Closes the floor and rear of a machine head between two 10 mm side plates, 264 mm over all. Datum: outside of the rear wall, underside, mid-width; left and right as seen from the front.

- Side plates, centred 127 mm to each side, corners rounded to 2.5 mm: M4 threads in the rear at heights 15, 89 and 146; from below, M5 at 34 and 202 forward, 4 mm dowels at 90.
- Motor through the floor: 56.4 square, centre 134 forward, 93.3 left; it mustn't touch.
- Sockets in the rear at height 127: 12, 8 and 12 mm threads, 111, 88 and 67 right.
- Cable chain foot: two M3 studs, 11.5 and 20.5 forward, 33 left, flush below.
- Front panel starts 213.5 forward. The hood laps the rear wall from outside; its inner corner, bent to 2 mm, is at height 159.5.
- The floor is clamped between side plates and a shelf.
- Painted, handled edges; the shop's tumbler takes only small parts. 150 a year.

Floor and rear wall are one sheet with a single bend, so the sockets and the chain have their places before the hood goes on. At this volume a laser and a press brake do it without a tool. I take 1.5 mm 5052, which bends well at 2 mm inside radius and is only clamped, not loaded.

The floor ends at 213 mm, half a millimetre short of the front panel. The wall ends at 156 mm, 3.5 mm under the hood's corner and so below its bend.

Screw holes are 1 mm wider than their screws, for the scatter of bend and paint; the dowels pass through 6 mm holes and locate elsewhere. The motor's window is 58 mm square, 0.8 mm clear all round. Two 3 mm holes take clinch studs for the chain.

Outer corners have 1 mm radii. The sheet is too big to tumble, so outline and window are brushed round to 0.5 mm before powder coating.

The part in CadQuery (millimetres):

```python
"""Floor panel. Floor and rear wall; the X motor stands through the floor.

The origin lies 233 mm forward of the brief's datum; x runs to the rear, y to the left as seen from the front, z up.
"""

import cadquery as cq

SIDES = (-1, 1)
CORNER_R = 1
SHELF_T = 10
SHELF_Z = 177
HEAD_W = 264
SHEET_T, BEND_R = 1.5, 2
BRUSHED_R = 0.5  # on the covers' cut edges
HEAD_FRONT, HEAD_REAR, HEAD_TOP = -331, -98, 348
HEAD_Z = SHELF_Z + SHELF_T
SIDE_T = 10
EDGE_Y = HEAD_W / 2 - SIDE_T / 2
REAR_LIP_SCREW_Z = 333
REAR_SCREWS_Z = (202, 276)
PANEL_SHORT = 3.5  # the rear wall ends this far under the hood's inner corner
FLOOR_SEAM_X = -311
FLOOR_SCREW_X = -300
HEAD_SCREW_X = -132
HEAD_DOWEL_X = -188
X_MOTOR_W = 56.4
X_MOTOR_X = -232
X_MOTOR_Y = 93.3
SOCKET_Z, ROTARY_Y = 314, -111
JACK_Y, USB_Y = -88, -67
CHAIN_X = -114
CHAIN_BRACKET_L = 22
CHAIN_SCREW_PITCH = 9
CHAIN_SCREW_Y = 22

FRONT = FLOOR_SEAM_X - HEAD_FRONT
REAR = HEAD_REAR - HEAD_FRONT
TOP = HEAD_TOP - SHEET_T - PANEL_SHORT - HEAD_Z
OUTER_R = BEND_R + SHEET_T

# Holes in the floor as (x, y), in the rear wall as (y, z)
FLOOR_SCREW_HOLES = [(x - HEAD_FRONT, side * EDGE_Y) for x in (FLOOR_SCREW_X, HEAD_SCREW_X, HEAD_DOWEL_X) for side in SIDES]
FLOOR_REAR_HOLES = [(side * EDGE_Y, z - HEAD_Z) for z in (*REAR_SCREWS_Z, REAR_LIP_SCREW_Z) for side in SIDES]
FLOOR_SOCKET_HOLES = [(y, SOCKET_Z - HEAD_Z, d + 0.3) for y, d in ((ROTARY_Y, 12), (JACK_Y, 8), (USB_Y, 12))]
CHAIN_SCREWS = [(CHAIN_X + side * CHAIN_SCREW_PITCH / 2, CHAIN_SCREW_Y) for side in SIDES]
FLOOR_STUD_HOLES = [(x - HEAD_FRONT, y + CHAIN_BRACKET_L / 2) for x, y in CHAIN_SCREWS]
MOTOR_WINDOW_W = X_MOTOR_W + 1.6

# The bent sheet
panel = (
    cq.Workplane("XZ")
    .moveTo(FRONT, 0)
    .lineTo(REAR - OUTER_R, 0)
    .tangentArcPoint((OUTER_R, OUTER_R))
    .lineTo(REAR, TOP)
    .lineTo(REAR - SHEET_T, TOP)
    .lineTo(REAR - SHEET_T, OUTER_R)
    .tangentArcPoint((-BEND_R, -BEND_R))
    .lineTo(FRONT, SHEET_T)
    .close()
    .extrude(HEAD_W / 2, both=True)
    .edges()
    .filter(lambda e: e.geomType() == "LINE" and abs(e.Length() - SHEET_T) < 0.01)
    .fillet(CORNER_R)
)

window = (
    cq.Workplane("XY")
    .center(X_MOTOR_X - HEAD_FRONT, X_MOTOR_Y)
    .rect(MOTOR_WINDOW_W, MOTOR_WINDOW_W)
    .extrude(SHEET_T)
    .edges("|Z")
    .fillet(BEND_R)
)
panel = panel.cut(window)

# The outline and window are brushed round on both faces before the cover is coated;
# edges across the sheet's thickness and along the bend stay as they are
panel = (
    panel.edges()
    .filter(lambda e: e.geomType() != "LINE" or SHEET_T + 0.01 < e.Length() < HEAD_W - 0.01)
    .fillet(BRUSHED_R)
)

# Screw holes have room for the scatter of bends and paint
floor_holes = (
    cq.Workplane("XY")
    .pushPoints(FLOOR_SCREW_HOLES)
    .circle((5 + 1) / 2)
    .extrude(SHEET_T)
    .pushPoints(FLOOR_STUD_HOLES)
    .circle(3 / 2)
    .extrude(SHEET_T)
)
rear_holes = (
    cq.Workplane("YZ", origin=(REAR, 0, 0))
    .pushPoints(FLOOR_REAR_HOLES)
    .circle((4 + 1) / 2)
    .extrude(-SHEET_T)
)
for y, z, d in FLOOR_SOCKET_HOLES:
    socket = cq.Workplane("YZ", origin=(REAR, 0, 0)).moveTo(y, z).circle(d / 2).extrude(-SHEET_T)
    rear_holes = rear_holes.union(socket)

result = panel.cut(floor_holes).cut(rear_holes)
```
